Travel of a lifting carriage ends on rubber-like buffers, and each needs a seat on the mast. We build 160 of these seats a year.

Datum is the buffer's vertical axis. The buffer is 40 mm across and has an M8 stud 20 mm long. The mast offers a flat upright steel face 41 mm wide, 44 mm in front of the axis. That face begins 41 mm to the outboard side of the axis and ends at 82 mm.

Moving parts of the carriage pass 26 mm in front of the axis and 26 mm behind it, so the seat must keep between them until it is past 20 mm outboard.

If the drive stalls against the stops, each buffer presses along its axis with 6.5 kN. The same part should serve both sides and both ends of travel.

The buffer stands off the mast in two directions, so the force both bends and twists the plate where it is welded on. At that 41 mm root, 6.5 kN x 44 mm bends a 20 mm plate to about 105 MPa. The 61 mm offset along the face adds about 100 MPa of twist. Together that is near 200 MPa, too close to yield for S235, so it is S355.

The outline is a dog-leg, cut by laser. A seat 44 mm wide carries the whole buffer and stays inside the 26 mm limits. Past the moving parts the plate widens forward to meet the mast over its full 41 mm.

The M8 thread goes right through, and the plate is flat and alike on both faces. Turned over, it fits the other side, and the buffer can look up or down.

The model, in CadQuery:

```python
"""Buffer plate."""

import cadquery as cq

THICK_T = 20  # stock plate
EDGE_R = 6
FRAME_L = 1710
TUBE = 90
MAST_W = 121.3
MAST_H = 41
MAST_X, MAST_Y = FRAME_L - TUBE - MAST_W / 2, 303
BUFFER_X = 1664
BUFFER_Y = 262
BUFFER_SEAT = 44

root, half = MAST_X + MAST_W / 2 - BUFFER_X, BUFFER_SEAT / 2
toe = MAST_Y - BUFFER_Y
plate = (
    cq.Workplane("XY")
    .polyline([(-half, -half), (half, -half), (half, toe + MAST_H), (root, toe + MAST_H), (root, toe), (-half, toe - EDGE_R)])
    .close()
    .extrude(THICK_T)
    .edges("|Z")
    .edges("not <X")
    .fillet(EDGE_R)
    .faces(">Z")
    .workplane(origin=(0, 0, 0))
    .hole(8)
)

result = plate
```
